A floating heat sink on a module cage needs a spring to hold it down. Take the middle of the spring as datum along the cage, and the roof's top face for height; all in mm.

- The cage is 19.15 wide. Each side wall has two catches, 10.2 either side of the datum, 2.4 wide and 0.44 proud. Their lower tips lie 3.2 below the roof.
- Ribs on the walls begin 4.15 below the roof.
- The sink is 18.8 wide and has two grooves across it, 2.8 wide, 7.88 either side of the datum. Their floors are 0.7 above the roof with the port empty.
- A module raises the sink by 0.35, or 0.65 at most. The force at 0.35 must be 5 to 15 N.
- A light guide passes over the centre line, 2.9 above the roof.
- It is pressed on from above and must stay on without screws.
- Neighbouring cages stand at 22.75 pitch.
- 200,000 are needed each year.

With only 0.65 mm of travel and little room under the light guide, I use two thin straps as the spring and join them by a rail on each side. The piece is stamped in a progressive die from full-hard 301 stainless, 0.25 mm thick, with 965 MPa yield.

Each strap is 1.9 mm wide and lies in its groove with 0.45 mm of play on each side. It rises to 2.4 mm above the roof near the edges and dips at 16° to a flat in the middle, so it presses near the sink's centre line and passes under the light guide. Free, the flat sits 0.25 mm below the groove's floor, which gives preload with the port empty.

The rails are 26 mm long. The model shows them upright, as they sit; the die must bend them in 2° further. The walls then spread them, which makes the straps press harder. Two windows in each snap over the catches, and the straps' pull keeps them there. Two upright tabs on each rail take the push during fitting; the ribs limit it after 0.4 mm. With the rails bent in so, force is estimated at 11 N at 0.35 mm of lift, and stress at 890 MPa at full lift. Both need testing.

The model, in FreeCAD:

```python
"""Clip, in its place on the cage.

x = 0 is the cage's mouth, and the clip's middle is at x = -33.
z = 0 is the top of the host's board, and the roof's top face is at z = 9.6.
"""

from math import cos, radians, sin, tan

import FreeCAD as App
import Part
from FreeCAD import Vector

T = 0.25
CORNER = 0.15
PORT_W, PORT_H = 18.65, 8.8  # QSFP cage, SFF-8663
STANDOFF = 0.3
FLOOR = STANDOFF + T
TOP = FLOOR + PORT_H + T
SIDE = PORT_W / 2 + T
ROW_T, ROW_PITCH, ROW_GROUPS = 1.15, 2.95, (4, 5, 6)
STRAP_SLOT, STRAP_SEAT = 2.8, 0.7
CLIP_X, CLIP_T, CLIP_R = -33, 0.25, 1
RAIL_L, RAIL_LOW, RAIL_TOP = 26, 5.85, 9.25
STRAP_W = 1.9
STRAP_TOP, TAB_TOP = 12, 10.7
CREST_Y, STRAP_DIP, PRELOAD = 8, 16, 0.25  # the straps are drawn free, this far into their seats
STRAP_X = (ROW_GROUPS[1] - 1) * ROW_PITCH / 2 + (ROW_T + STRAP_SLOT) / 2
TAB_X, TAB_W, TAB_SLIT, TAB_SLIT_Z = 4.2, 3.3, 0.6, 7.85
CATCH_X, CATCH_Z = 10.2, 7
LANCE_RISE, LANCE_ROOM = 20, 0.15
CATCHES = [(CLIP_X + x, CATCH_Z, 2.4, 1.3, 180) for x in (-CATCH_X, CATCH_X)]


def folded(path, t):
    """Section of a strip along its middle line; an inner corner is (u, v, inside radius)."""
    points = [Vector(0, p[0], p[1]) for p in path]

    # ends of the straight runs and middles of the bends, each with its direction
    stations = [(points[0], (points[1] - points[0]).normalize())]
    for i in range(1, len(points) - 1):
        before = (points[i] - points[i - 1]).normalize()
        after = (points[i + 1] - points[i]).normalize()
        half = before.getAngle(after) / 2
        radius = path[i][2] + t / 2
        setback = radius * tan(half)
        inward = (after - before).normalize()
        stations.append((points[i] - before * setback, before))
        stations.append((points[i] + inward * (radius / cos(half) - radius), (before + after).normalize()))
        stations.append((points[i] + after * setback, after))
    stations.append((points[-1], (points[-1] - points[-2]).normalize()))

    left, right = [
        [p + Vector(1, 0, 0).cross(d) * (s * t / 2) for p, d in stations] for s in (1, -1)
    ]
    right.reverse()
    edges = []
    for side, other in ((left, right), (right, left)):
        for i in range(0, len(side) - 2, 3):
            edges.append(Part.LineSegment(side[i], side[i + 1]).toShape())
            edges.append(Part.Arc(side[i + 1], side[i + 2], side[i + 3]).toShape())
        edges.append(Part.LineSegment(side[-2], side[-1]).toShape())
        edges.append(Part.LineSegment(side[-1], other[0]).toShape())
    return Part.Face(Part.Wire(edges))


def opening(u0, v0, u1, v1, r=CORNER):
    """A rounded rectangle between two corners, as thick as the clip."""
    box = Part.makeBox(abs(u1 - u0), CLIP_T, abs(v1 - v0), Vector(min(u0, u1), 0, min(v0, v1)))
    corners = [e for e in box.Edges if abs(e.tangentAt(e.FirstParameter).y) > 0.5]
    return box.makeFillet(r, corners)


def lance_window(x, z, w, l, turn, gap):
    """The window whose edge catches on a lance's tip."""
    tip = l * cos(radians(LANCE_RISE)) + T / 2 * sin(radians(LANCE_RISE)) - l / 2
    window = opening(-w / 2 - LANCE_ROOM, -l / 2 - LANCE_ROOM, w / 2 + LANCE_ROOM, tip + gap)
    window.rotate(Vector(0, 0, 0), Vector(0, -1, 0), turn)
    window.translate(Vector(x, 0, z))
    return window


RAIL_Y, STRAP_Z = SIDE + CLIP_T / 2, TOP + STRAP_SEAT - PRELOAD + CLIP_T / 2
KNEE_Z = STRAP_TOP - CLIP_T / 2
STRAP_FLAT = CREST_Y - (KNEE_Z - STRAP_Z) / tan(radians(STRAP_DIP))
CLIP_HALF = [(STRAP_FLAT, STRAP_Z, 2 * CLIP_R), (CREST_Y, KNEE_Z, CLIP_R), (RAIL_Y, KNEE_Z, CLIP_R), (RAIL_Y, RAIL_TOP)]
CLIP_PATH = [(-p[0], *p[1:]) for p in CLIP_HALF[::-1]] + CLIP_HALF


def rail():
    """In x and z, with the tabs that it is pressed on by and the windows for the catches."""
    outline = opening(CLIP_X - RAIL_L / 2, RAIL_LOW, CLIP_X + RAIL_L / 2, RAIL_TOP, CLIP_T)
    for s in (-1, 1):
        inner = CLIP_X + s * (TAB_X - TAB_W / 2)
        outline = outline.fuse(opening(inner, RAIL_LOW, inner + s * TAB_W, TAB_TOP))
        outline = outline.cut(opening(inner, TAB_SLIT_Z, inner - s * TAB_SLIT, TAB_TOP, CLIP_T))
    for one in CATCHES:
        outline = outline.cut(lance_window(*one, gap=0.01))  # the straps draw them up to the catches
    return outline.removeSplitter()


strap = folded(CLIP_PATH, CLIP_T).extrude(Vector(STRAP_W, 0, 0))
side_rail = rail()

clip = side_rail.translated(Vector(0, -SIDE - CLIP_T, 0)).multiFuse([
    strap.translated(Vector(CLIP_X - STRAP_X - STRAP_W / 2, 0, 0)),
    strap.translated(Vector(CLIP_X + STRAP_X - STRAP_W / 2, 0, 0)),
    side_rail.translated(Vector(0, SIDE, 0)),
]).removeSplitter()

result = clip
Part.show(result)
```
